- Ties together the two slides of a wafer carrier in a vacuum load lock and takes the drive chain's pull. Origin: underside of the slides, at their rear end, midway between them.
- Slides: 18 mm wide, centred 312 mm to each side. Each is held by two M4 × 45 screws from above, 30 and 50 mm from the end, through 28 mm of slide.
- A stainless block of 20 × 16 mm, fixed underneath 47 mm from the end and 28 mm off the middle, towards the system's front, links it to the chain.
- The chain runs 35 mm below the slides and pulls up to 245 N, over 415 mm of travel.
- Room: 646 mm between the fixed rails; 18 mm below, down to thermocouples; a fork passes 4 mm above.
- High vacuum, with heating lamps beneath.
- 20 a year.

Nothing here calls for more than a straight bar, so it is 50 × 12 mm flat 304, sawn to 642 mm, grooved and tapped. That length ends flush with the slides and leaves 2 mm to each rail.

The chain pulls 35 mm below the slides and tries to tip the bar with 245 × 35 = 8.6 N m. The two screws in each slide are 20 mm apart, so each takes about 8600 / 2 / 20 = 215 N. The 50 mm width holds both screws and gives the chain's block a full seat.

The 12 mm thickness gives the M4 screws three diameters of thread and leaves 6 mm above the thermocouples. The screws' tips stand 45 - 28 - 12 = 5 mm out below, but under the slides, over 100 mm to the side of the thermocouples. Between the slides the bar sags less than 0.1 mm under its own 3 kg.

The threads run right through, so no air is trapped beyond the screws' tips. That alone would still leave about 0.1 cm³ shut in round each shank, between head and thread, to leak out slowly under vacuum. So a groove 2 mm wide and 0.5 mm deep is milled in the bar's top under each slide, across the full 50 mm and through both holes, and lets it out at the bar's edges. It leaves each hole on two sides, so a shank that touches one side can't shut it. 304 also stands the lamps' heat and welds to the block.

The model, in build123d:

```python
"""Slide cross bar."""

from build123d import *

SLIDE_Y = 312
SLIDE_W = 18
CROSS_SCREWS = (30, 50)
LOW = (Align.CENTER, Align.CENTER, Align.MIN)
CUT = Mode.SUBTRACT
UP = (0, 0, 1)


def block(x0, x1, y0, y1, z0, z1, mode=Mode.ADD, r=0):
    with BuildSketch(Plane.XY.offset(z0)) as outline:
        with Locations(((x0 + x1) / 2, (y0 + y1) / 2)):
            if r:
                RectangleRounded(abs(x1 - x0), abs(y1 - y0), r)
            else:
                Rectangle(abs(x1 - x0), abs(y1 - y0))
    extrude(outline.sketch, amount=z1 - z0, dir=UP, mode=mode)


def disc(d, z0, z1, at=((0, 0),), mode=Mode.ADD):
    with Locations(*[(x, y, z0) for x, y in at]):
        Cylinder(d / 2, z1 - z0, align=LOW, mode=mode)


def drill(d, z0, z1, at=((0, 0),)):
    disc(d, z0, z1, at, CUT)


with BuildPart() as bar:
    block(10, 60, -SLIDE_Y - SLIDE_W / 2, SLIDE_Y + SLIDE_W / 2, -12, 0)
    drill(4, -12, 0, [(x, side * SLIDE_Y) for x in CROSS_SCREWS for side in (-1, 1)])
    for y in (-SLIDE_Y, SLIDE_Y):  # grooves that vent the air round the screws' shanks
        block(10, 60, y - 1, y + 1, -0.5, 0, CUT)

result = bar.part
```
